Design the tray that holds the carbon in a fume hood's filter: 2,000 a year, spares extra. Heights are from the steel seat it stands on.

- **Seat:** a flared curb, 705 × 376 mm at its narrowest and 13.5 mm high, surrounds it. A prefilter 654 × 320 × 4 mm lies inside, between six 20 mm wide tabs that rise 8 mm, at (±328, 0) and (±168, ±161) from the centre.
- **Seal:** a foam loop, 696 × 367 mm outside, 8 wide and 6 thick, to be squeezed by a third.
- **Contents:** a 701 × 372 × 2 mm fleece, sealed all round, under 60 mm of carbon, 7.8 kg.
- **Lid:** a 749 × 400 mm plate, underside at 102 mm, reaching 10 mm down inside.

Air rises through it. Up to 167 N stands on the lid. One person lifts the filled 10 kg cassette by its ends. Covers leave 778 × 412 mm.

A polypropylene moulding with 3 mm walls and 1° of draft makes tray, grid and seal groove in one piece.

The foot is 701 × 372 mm, 2 mm clear of the curb all round. Its rim is 4 mm deep, which leaves room for the prefilter and squeezes the 6 mm foam by a third. The foam's groove is 7 mm wide, so it grips the 8 mm loop.

Webs 18 mm high, at 67 × 68 mm pitch, carry the carbon, and the tabs rise into their cells. Under the carbon's weight a web sees 0.02 N/mm × 343² / 8 / 145 mm³ = 2 MPa.

At 19 mm, above the curb, the wall steps out by 3 mm. That makes a ledge level with the grid, where the fleece is welded all round so that no air slips past its edge.

The top flange matches the lid and overhangs the ends by 19 mm as grips. Ribs brace it, 94 mm apart, with room for fingers between.

The part in build123d (millimetres):

```python
"""Cassette shell. Its wall steps out level with the grid, to a ledge on which the fleece is welded all round. The end flanges are grips, 19 deep."""

from math import radians, tan
from build123d import *

WALL = 3
DRAFT = 1
CASSETTE_L, CASSETTE_W, CASSETTE_H = 749, 400, 105
FOOT_L, FOOT_W, FOOT_R, FOOT_RIM = 701, 372, 16, 4  # the cassette's ends overhang its foot, as grips
CELL_PITCH = (67, 68)
CELL_COUNT = (10, 5)
GRID_H = 18
RIB_T, RIB_Z, RIB_PITCH = 2, 20, 94
GASKET_W = 8
GASKET_PINCH = 0.5  # a side, in a groove under the foot
FOOT_BAND = WALL + GASKET_W - 2 * GASKET_PINCH + RIB_T
SHELL_H = CASSETTE_H - WALL
LEDGE_Z = FOOT_RIM + GRID_H


def frustum(length, width, radius, z0, z1, flare=DRAFT, grow=0):
    """A rounded block that widens upward by flare degrees; length, width and radius hold at z = 0, grow is added all round."""
    wide_end = Plane.XY.offset(z0) if flare < 0 else -Plane.XY.offset(z1)
    out = grow + wide_end.origin.Z * tan(radians(flare))
    with BuildPart() as block:
        with BuildSketch(wide_end):
            RectangleRounded(length + 2 * out, width + 2 * out, radius + out) if radius else Rectangle(length + 2 * out, width + 2 * out)
        extrude(amount=z1 - z0, taper=abs(flare))
    return block.part


def round_about(length, width, on_ends=(0,), on_sides=(0,)):
    """Places along the ends and sides of a rectangle, with x pointing out of it."""
    return [Rot(0, 0, 90 * k) * Pos((length, width)[k % 2] / 2, along) for k in range(4) for along in (on_ends, on_sides)[k % 2]]


def tub(height, rim):
    """The walls, floor, foot and top flange."""
    with BuildPart() as part:
        add(frustum(FOOT_L, FOOT_W, FOOT_R, 0, height))
        with Locations((0, 0, height)):
            add(frustum(*rim, 8, -WALL, 0))
        add(frustum(FOOT_L, FOOT_W, FOOT_R, FOOT_RIM + WALL, height, grow=-WALL), mode=Mode.SUBTRACT)
        add(frustum(FOOT_L, FOOT_W, FOOT_R, 0, FOOT_RIM, -DRAFT, -WALL), mode=Mode.SUBTRACT)
        add(frustum(FOOT_L, FOOT_W, FOOT_R, 0, FOOT_RIM, DRAFT, RIB_T - FOOT_BAND))
        add(frustum(FOOT_L, FOOT_W, FOOT_R, 0, FOOT_RIM, -DRAFT, -FOOT_BAND), mode=Mode.SUBTRACT)
    return part.part


def grid_frame(height, grow=0):
    return frustum(*(n * pitch + WALL for n, pitch in zip(CELL_COUNT, CELL_PITCH)), 0, 0, height, -DRAFT, grow)


def grid(height):
    """An egg-crate of webs that carries the fleece."""
    with BuildPart() as webs:
        add(grid_frame(height))
        with GridLocations(*CELL_PITCH, *CELL_COUNT):
            add(frustum(*(pitch - WALL for pitch in CELL_PITCH), 0.8, 0, height), mode=Mode.SUBTRACT)
    return webs.part


def rib_places(out):
    """Four places on each end of the foot and eight on each side, so far outside it."""
    return round_about(FOOT_L + 2 * out, FOOT_W + 2 * out, *([(k - (count - 1) / 2) * RIB_PITCH for k in range(count)] for count in (4, 8)))


def rib(*sections):
    """A tapered rib through its sections (z, thickness, from x, to x)."""
    with BuildPart() as part:
        for z, thick, x0, x1 in sections:
            with BuildSketch(Plane.XY.offset(z)), Locations((x0, 0)):
                Rectangle(x1 - x0, thick, align=(Align.MIN, Align.CENTER))
        loft()
    return part.part


with BuildPart() as shell:
    add(frustum(FOOT_L, FOOT_W, FOOT_R, LEDGE_Z - WALL, SHELL_H, grow=WALL))
    add(frustum(FOOT_L, FOOT_W, FOOT_R, 0, SHELL_H, grow=-WALL / 2), mode=Mode.SUBTRACT)
    add(tub(SHELL_H, (CASSETTE_L, CASSETTE_W)))
    add(frustum(FOOT_L, FOOT_W, FOOT_R, LEDGE_Z, SHELL_H), mode=Mode.SUBTRACT)
    with Locations(rib_places(WALL)):
        add(rib((RIB_Z, RIB_T - 0.7, 0, 3), (SHELL_H - WALL, RIB_T + 0.9, 0, 10)))
    with Locations((0, 0, FOOT_RIM)):
        add(grid_frame(GRID_H, -1), mode=Mode.SUBTRACT)
        add(grid(GRID_H))

result = shell.part
```
